Design the nose of a toy robot. It sits on a single stud, 4.85 mm across and 1.8 mm high, in the middle of the face, on a plate 7.8 mm square that it should cover exactly. The eyes are round and stand to its left and right at the same level, with their edges 8.1 mm from the stud's centre. Above and below there is free space. Seen from the side it should rise from the face like a nose, thin at the brow and 5 to 6 mm proud at the lower end. A child presses it on with a finger, and nothing else loads it. 50,000 a year, one to a robot.

The plate below gives the outline, 7.8 mm square, and that leaves 4.2 mm to each eye.

The front face rises from 2.0 mm at the brow to 5.6 mm over a length of 7.2 mm, which is 27°. A flat of about 0.5 mm stays at the high end so that the edge isn't sharp.

The thin end limits the hollow. The seat for the stud is 4.83 mm square and 1.9 mm deep, and at its upper edge the slope is 2.7 mm high, so 0.8 mm of roof is left there. A deeper hollow would soon break through. The four walls grip the stud with a squeeze of 0.02 mm, and no peg or tube is needed for a single stud.

I use ABS and a simple two-part mould: cavity for the outside, core for the seat, gate on the lower rim.

The model, in build123d:

```python
"""Slope 1x1, lying on its back: it sits on the plate at z = 0, with the brow toward -x and the nose's lower end toward +x."""

from functools import cache
from build123d import *

PITCH = 8
GAP = 0.2  # between neighbours
MODULE = PITCH - GAP
HALF = MODULE / 2
DRAFT = 0.6
LEAD_IN = 0.3
PLATE_H = 3.2
STUD_D, STUD_H = 4.85, 1.8
SEAT_D, SEAT_H = 4.83, 1.9  # the room that grips a stud
SEAT_RELIEF_D, SEAT_LAND = 4.88, 2.4  # a round seat is relieved between two lands
ROOF = 1.3
TUBE_D, TUBE_FLATS = 6.7, 6.52
SLOPE_LIP, SLOPE_H = 2.0, 5.6
UP = (Align.CENTER, Align.CENTER, Align.MIN)
CUT = Mode.SUBTRACT


@cache
def stud():
    with BuildPart() as knob:
        Cylinder(STUD_D / 2, STUD_H, align=UP)
        chamfer(knob.edges().sort_by(Axis.Z)[-1], LEAD_IN)
    return knob.part


@cache
def round_seat(depth=SEAT_H):
    """A round hole on z = 0 with two lands that grip a stud."""
    with BuildPart() as seat:
        with BuildSketch():
            Circle(SEAT_RELIEF_D / 2)
            Rectangle(PITCH, SEAT_LAND, rotation=45, mode=CUT)
            Circle(SEAT_D / 2)
        extrude(amount=depth)
    return seat.part


@cache
def tube(depth=SEAT_H):
    """The outside of a tube under a brick, with a flat for each of the four studs round it."""
    with BuildPart() as post:
        with BuildSketch():
            Circle(TUBE_D / 2)
            Rectangle(TUBE_FLATS, TUBE_FLATS, rotation=45, mode=Mode.INTERSECT)
        extrude(amount=depth)
    return post.part


@cache
def underside(long, wide, depth=SEAT_H):
    """The hollow under a brick, less the tubes or pegs that grip the studs against its walls."""
    with BuildPart() as hollow:
        Box((long - 1) * PITCH + SEAT_D, (wide - 1) * PITCH + SEAT_D, SEAT_H, align=UP)
        if depth > SEAT_H + GAP:
            extrude(hollow.faces().sort_by(Axis.Z)[-1], amount=depth - SEAT_H, taper=DRAFT)
        if wide > 1 and long > 1:
            with GridLocations(PITCH, PITCH, long - 1, wide - 1):
                add(tube(depth), mode=CUT)
                add(round_seat(depth))
        elif long * wide > 1:
            with GridLocations(PITCH, PITCH, max(long - 1, 1), max(wide - 1, 1)):
                Cylinder((PITCH - SEAT_D) / 2, depth, align=UP, mode=CUT)
    return hollow.part


def brick(long, wide, height=PLATE_H, studs=True, depth=None):
    with BuildPart() as part:
        with BuildSketch():
            Rectangle(long * PITCH - GAP, wide * PITCH - GAP)
        extrude(amount=height, taper=DRAFT)
        add(underside(long, wide, depth or max(height - ROOF, SEAT_H)), mode=CUT)
        if studs:
            with Locations((0, 0, height)), GridLocations(PITCH, PITCH, long, wide):
                add(stud())
    return part.part


wide = 1

with BuildPart() as part:
    add(brick(1, wide, SLOPE_H, studs=False, depth=SEAT_H))
    with BuildSketch(Plane.XZ):
        Polygon((-HALF, SLOPE_LIP), (HALF - 2 * LEAD_IN, SLOPE_H), (-HALF, SLOPE_H), align=None)
    extrude(amount=wide * PITCH, both=True, mode=CUT)

result = part.part
```
